This lid closes a storage box and is the stage for a dancing puppet. The box's top edge is a flange of 193 x 283 mm outside, with an opening of 184 x 274 mm that narrows downward by 4 degrees a side to a ledge 16.6 mm below the edge. The puppet stands on four 10 mm feet on a 59 x 88 mm rectangle, its middle 21.5 mm from the lid's middle toward the foot end; its limbs sweep 22 mm above the plane of the feet, and its arms 29 mm above, drooping up to 3 mm. Toward the head end stand a camera stand (foot 40 x 45 mm, 30 mm high, 61 mm left and 100 mm up from the middle) and a webcam (foot 24 x 42 mm, 60 mm right and 103 mm up), both within the arms' sweep. The webcam's clip lies 7 to 13 mm above its foot's underside and reaches toward the puppet to 66.5 mm up from the middle, and its head starts at 40.5 mm; the right hand, 3 mm thick, passes between them. All this weighs under 0.4 kg; 20 lids a year, indoors.

The camera stand is 30 mm high and the arm passes at 29, so the two can't share one level. I raise a cross for the puppet and leave four corner pockets 6 mm lower. The stand's top is then about 5 mm under the arm, which covers the droop. The arm's upper face is 38 mm above the pockets, 2.5 mm under the webcam's head, and the webcam's clip reaches just over the cross, 1 mm above it, so the pockets can't go deeper.

At 20 a year I vacuum-form it from 2 mm polypropylene, which draws to about 1.4 mm. Every wall has 4 degrees of draft. Snap beads would lock the lid on its tool, so it simply rests on the flange. The wall round the pockets hangs into the box's opening with 0.9 mm a side and centres it, and a skirt of 201 x 291 mm covers the flange.

The rim stands 7 mm above the cross, well under the limbs at 22. Half-round ribs cross the trough between cross and rim. Two recesses of 64 x 22 mm, 4 mm deep, give the thumbs a place clear of the puppet's feet. Their walls open upward and are nearly all rounding, so they are no hold to lift by: the lid is lifted by the lower edge of its skirt, which hangs 12 mm below the flange.

CAD program (FreeCAD, mm):

```python
"""Box lid.

The origin is under the lid's middle, level with the box's underside: the box's top edge is at BOX_H, and the puppet's
feet stand at DECK_Z. The head end is toward +Y.
"""

import math
import FreeCAD as App
import Part
from FreeCAD import Vector

LEFT, RIGHT = -1, 1
SIDES = (LEFT, RIGHT)
LID_WALL = 1.4
DRAFT = 4
BOX_H = 137.8
LID, LID_R, LID_RIM = (201, 291), 28, 11.5  # the trough centres the lid on the box, and the skirt covers the flange; snap beads would lock it on its tool
LID_TOP = BOX_H + LID_WALL
EDGE_R, ROOT_R = 1.5, 1  # on the tools' edges, and on the free side of their hollows
POCKET_Z, DECK_Z = 126, 132  # the lid's four corner pockets, and the raised cross between them
DECK, TONGUE = (148, 142), (77, 240)
GRIP, GRIP_Y, GRIP_DEPTH = (64, 22), 100, 4
RIB_R, SIDE_RIB_PITCH, END_RIB_PITCH = 3.4, 61, 56


def rounded_outline(corners, z):
    """A closed wire through square corners, each given as x, y and its radius."""
    points = [Vector(x, y, z) for x, y, _ in corners]
    arcs = []
    for i, (_, _, radius) in enumerate(corners):
        point = points[i]
        back = (points[i - 1] - point).normalize() * radius
        ahead = (points[(i + 1) % len(points)] - point).normalize() * radius
        middle = point + (back + ahead) * (1 - math.sqrt(0.5))
        arcs.append((point + back, middle, point + ahead))
    edges = []
    for i, (start, middle, end) in enumerate(arcs):
        edges.append(Part.Arc(start, middle, end).toShape())
        edges.append(Part.LineSegment(end, arcs[(i + 1) % len(arcs)][0]).toShape())
    return Part.Wire(edges)


def rectangle_outline(width, length, radius, z, y=0):
    x, half = width / 2, length / 2
    return rounded_outline([(x, y - half, radius), (x, y + half, radius), (-x, y + half, radius), (-x, y - half, radius)], z)


def tapered_block(width, length, radius, bottom, height, taper, y=0):
    """A rounded block that narrows upward, or widens if the taper is negative."""
    shrink = height * math.tan(math.radians(taper))
    return Part.makeLoft([
        rectangle_outline(width, length, radius, bottom, y),
        rectangle_outline(width - 2 * shrink, length - 2 * shrink, radius - shrink, bottom + height, y),
    ], True, True)


def cross_outline(inset, z):
    dx, dy = DECK[0] / 2 - inset, DECK[1] / 2 - inset
    tx, ty = TONGUE[0] / 2 - inset, TONGUE[1] / 2 - inset
    deck_r, tongue_r, inner_r = 6 - inset, 8 - inset, 4 + inset
    return rounded_outline([
        (dx, -dy, deck_r), (dx, dy, deck_r), (tx, dy, inner_r),
        (tx, ty, tongue_r), (-tx, ty, tongue_r), (-tx, dy, inner_r),
        (-dx, dy, deck_r), (-dx, -dy, deck_r), (-tx, -dy, inner_r),
        (-tx, -ty, tongue_r), (tx, -ty, tongue_r), (tx, -dy, inner_r),
    ], z)


def lid_form(inset, bottom):
    """All that lies under the lid's upper face, or one wall further in, under its lower face."""
    lean = (LID_TOP - POCKET_Z) * math.tan(math.radians(DRAFT))

    def at_height(z):
        return [e for e in form.Edges if abs(e.CenterOfMass.z - z + inset) < 0.01]

    height = LID_TOP - inset - bottom
    shrink = inset + lean - height * math.tan(math.radians(DRAFT))
    form = tapered_block(LID[0] - 2 * shrink, LID[1] - 2 * shrink, LID_R - shrink, bottom, height, DRAFT)
    rim = LID_RIM - inset
    trough = tapered_block(LID[0] - 2 * rim, LID[1] - 2 * rim, LID_R - rim, POCKET_Z - inset, LID_TOP - POCKET_Z + 1, -DRAFT)
    form = form.cut(trough).removeSplitter()
    cross_lean = (DECK_Z - POCKET_Z) * math.tan(math.radians(DRAFT))
    cross = Part.makeLoft([cross_outline(inset, POCKET_Z - inset), cross_outline(inset + cross_lean, DECK_Z - inset)], True, True)
    form = form.fuse(cross).removeSplitter()
    for side in SIDES:
        grip = tapered_block(GRIP[0] + 2 * inset, GRIP[1] + 2 * inset, 8 + inset,
                             DECK_Z - GRIP_DEPTH - inset, GRIP_DEPTH + 1, -DRAFT, side * GRIP_Y)
        form = form.cut(grip)
    form = form.removeSplitter()
    form = form.makeFillet(EDGE_R + LID_WALL - inset, at_height(LID_TOP) + at_height(DECK_Z))
    form = form.makeFillet(ROOT_R + inset, at_height(POCKET_Z) + at_height(DECK_Z - GRIP_DEPTH))

    # half-round ribs across the trough
    ribs = []
    radius = RIB_R - inset
    x_axis, y_axis = Vector(1, 0, 0), Vector(0, 1, 0)
    for side in SIDES:
        for along, across, deck, rim, pitch, count in ((x_axis, y_axis, DECK[0], LID[0], SIDE_RIB_PITCH, 3), (y_axis, x_axis, TONGUE[1], LID[1], END_RIB_PITCH, 2)):
            for i in range(count):
                centre = along * (side * (deck / 2 - 4)) + across * (pitch * (i - (count - 1) / 2)) + Vector(0, 0, POCKET_Z - LID_WALL)
                start, end = centre - across * radius, centre + across * radius
                arc = Part.Arc(start, centre + Vector(0, 0, radius), end).toShape()
                profile = Part.Face(Part.Wire([arc, Part.LineSegment(end, start).toShape()]))
                ribs.append(profile.extrude(along * (side * ((rim - deck) / 2 - LID_RIM + 8))))
    form = form.multiFuse(ribs).removeSplitter()
    rib_faces = [f for f in form.Faces if isinstance(f.Surface, Part.Cylinder) and abs(f.Surface.Radius - radius) < 0.01]
    return form.makeFillet(0.6 + inset, [e for f in rib_faces for e in f.Edges])


lid = lid_form(0, POCKET_Z - LID_WALL)
lid = lid.cut(lid_form(LID_WALL, POCKET_Z - 10)).removeSplitter()

result = lid
Part.show(result)
```
